A pin is needed for both ends of the insulating rods that open and close three vacuum contacts, two per rod and 6,000 a year. At each end the 6 mm thick rod lies in the 6.4 mm slit of a fork 30 mm wide with an 8 mm cross hole, one fork being steel, with a 14 mm bore along the rod's line, and the other moulded BMC; the rod's own hole is 8 mm at the steel fork and a slot 8.3 mm wide at the other. Closing force goes through the rod's ends, so the pin only pulls the contacts open, for which 54 J over a 17.3 mm stroke on three rods gives about 1.0 kN on average; it goes in from one side, must not work out in 10,000 sharp strokes, and has to come out again for service.

The pin's own bending sizes this joint, not the neighbours. With an 8 mm pin, the BMC fork has 11.8 mm of bearing on each side of its slit, so 1,040 / (2 × 11.8 × 8) = 5.5 MPa, and the 6 mm rod bears 1,040 / (6 × 8) = 22 MPa. In the pin itself, double shear is only 1,040 / (2 × 50) = 10 MPa, but it also bends, most in the steel fork, whose bore leaves it 8 mm of bearing on each side. Half the pull, 520 N, acts 11 mm from the middle in the fork and 1.5 mm from it in the rod, so 520 × 9.5 / 49.5 = 100 MPa. C45 yields at about 340 MPa, so the peaks of the strokes may reach 3.4 times the average pull.

I turn it from C45 to 7.96 mm, which slides into the 8 mm holes by hand with little play to add to the drive's. A head 12 mm across and 2 mm thick stops it on one side of the fork. On the other side is a groove 6 mm in diameter and 0.75 mm wide for a standard 0.7 mm snap clip, which holds against the shocks and comes off with a simple tool.

The groove starts 30.2 mm from the head, so the clip snaps in without squeezing the 30 mm fork. A 0.5 mm chamfer leads the pin through fork and rod. The finish is black oxide.

The model, in build123d:

```python
"""Rod pin."""

from build123d import *

RUN = 0.04  # what the pin is under its 8 mm holes
END_PLAY = 0.2
PIN_D = 8
FORK_W = 30


def turned(*profile):
    """A round piece from its (radius, z) outline."""
    with BuildPart() as piece:
        with BuildSketch(Plane.XZ):
            Polygon(*profile, align=None)
        revolve(axis=Axis.Z)
    return piece.part


r, groove = (PIN_D - RUN) / 2, FORK_W + END_PLAY

result = turned((0, -2), (6, -2), (6, 0), (r, 0), (r, groove), (3, groove), (3, groove + 0.75), (r, groove + 0.75), (r, groove + 2.5), (r - 0.5, groove + 3), (0, groove + 3))
```
